A motor's brake has its own thin cable, which leaves under a small plastic hood and is often bent right at the outlet. This part protects, seals and holds it there.

- Cable: 4.5 mm across, its centre 4.7 mm above the flat seat.
- Outlet in the hood's 2 mm front wall: 6.8 mm wide at the top and 7.1 at the seat, 7.5 high, open at the seat, upper corners rounded to 2.5 mm.
- One rib behind the wall, 1.2 mm wide, centred 5.4 mm from the hood's front, with the same opening.
- The space between wall and rib is 18 mm wide at the seat and 8 high.
- In front of the hood there is free room for 10 mm.
- The cable must withstand a pull or a push by hand, and must not be bent over the hood's edge.
- Warm, dusty, sometimes oily; 20,000 pieces a year.

The bend decides the front end: a round sleeve, 6.6 mm across, runs 2.5 mm out of the hood, so the cable leans on rubber and not on the outlet's edge. The 0.5 mm round at its end is on the outside only; the bore's mouth is square, but soft.

Behind it the body fills the outlet, 6.8 mm wide at the top, but is 8.0 mm high for a 7.5 mm opening. With 2.45 mm of rubber under the cable and 1.05 above, the hood squeezes it by 0.5 / 3.5, about 14%. The body is 6 mm long, so that the rib presses on it as well as the wall.

For pull and push there is a collar, 11.8 mm wide at the top and 2.2 thick, between wall and rib. It is wider than the opening by 2.5 mm each side, because the low roof leaves no height for it. But the collar holds only the grommet; in the smooth bore, friction alone would hold the cable. Rubber of some 5 N/mm², squeezed by 14%, presses with 0.7 N/mm² under wall and rib, and 2 × 4.5 × 3.2 × 0.7 × 0.5 gives about 10 N, less with oil, where a hand easily pulls 50 N. So the cable's PVC jacket is glued into the bore along the body's 6 mm, where 85 mm² hold 85 N at only 1 N/mm². The collar's two sides then take the hand's 50 N at 50 / (2 × 2.2 × 8.0), or 1.4 N/mm² in shear, which NBR bears. The glue is a toughened cyanoacrylate for 120 °C, because the common kind is brittle and weakens from about 80 °C. The jacket is first wiped with isopropanol, because plasticiser on its surface spoils the bond. The grommet is slid up the cable, the jacket's last 6 mm are wetted, and the grommet is drawn back over them with a twist, flush with the jacket's end; so the sleeve stays free of glue, and the cable can flex in it. NBR tolerates the oil, and the mould opens along the cable.

The part in build123d (millimetres):

```python
"""Sleeve grommet."""

import math
from build123d import *

HOOD_DRAFT = 1
BRAKE_CABLE_D, BRAKE_CABLE_H = 4.5, 5
SLEEVE_D, SLEEVE_L = 7, 2.5
SQUEEZE, COLLAR_AT, COLLAR_L = 0.5, 2.3, 2.2  # the squeeze is 14% of the rubber above and below the cable
CLAMP_RIB = 1.2
CAP_RIBS = (5.4,)


def tan(degrees):
    return math.tan(math.radians(degrees))


def arch(y, width, height, radius):
    """An outlet's section at y: open at the seat, round at the top, with draft."""
    lean = height * tan(HOOD_DRAFT)
    with BuildSketch(Plane.XZ.offset(-y)) as shape:
        Polygon((width / 2 + lean, 0), (width / 2, height), (-width / 2, height), (-width / 2 - lean, 0), align=None)
        fillet(shape.vertices().group_by(Axis.Y)[-1], radius)
    return shape.sketch


SMALL_OUTLET = (SLEEVE_D - 0.2, BRAKE_CABLE_H + SLEEVE_D / 2 - SQUEEZE - 0.5, 2.5)

width, height, radius = SMALL_OUTLET
length = CAP_RIBS[-1] + CLAMP_RIB / 2
with BuildPart() as grommet:
    extrude(arch(0, width, height + SQUEEZE, radius), length)
    extrude(arch(-COLLAR_AT, width + 5, height + SQUEEZE, radius), COLLAR_L)
    with BuildSketch(Plane.XZ):
        with Locations((0, BRAKE_CABLE_H - 0.3)):
            Circle(SLEEVE_D / 2 - 0.2)
    extrude(amount=-SLEEVE_L)
    fillet(grommet.edges().group_by(Axis.Y)[-1], 0.5)
    with BuildSketch(Plane.XZ):
        with Locations((0, BRAKE_CABLE_H - 0.3)):
            Circle(BRAKE_CABLE_D / 2)
    extrude(amount=length, both=True, mode=Mode.SUBTRACT)  # the cable's jacket is glued in along the body, not in the sleeve

result = grommet.part
```
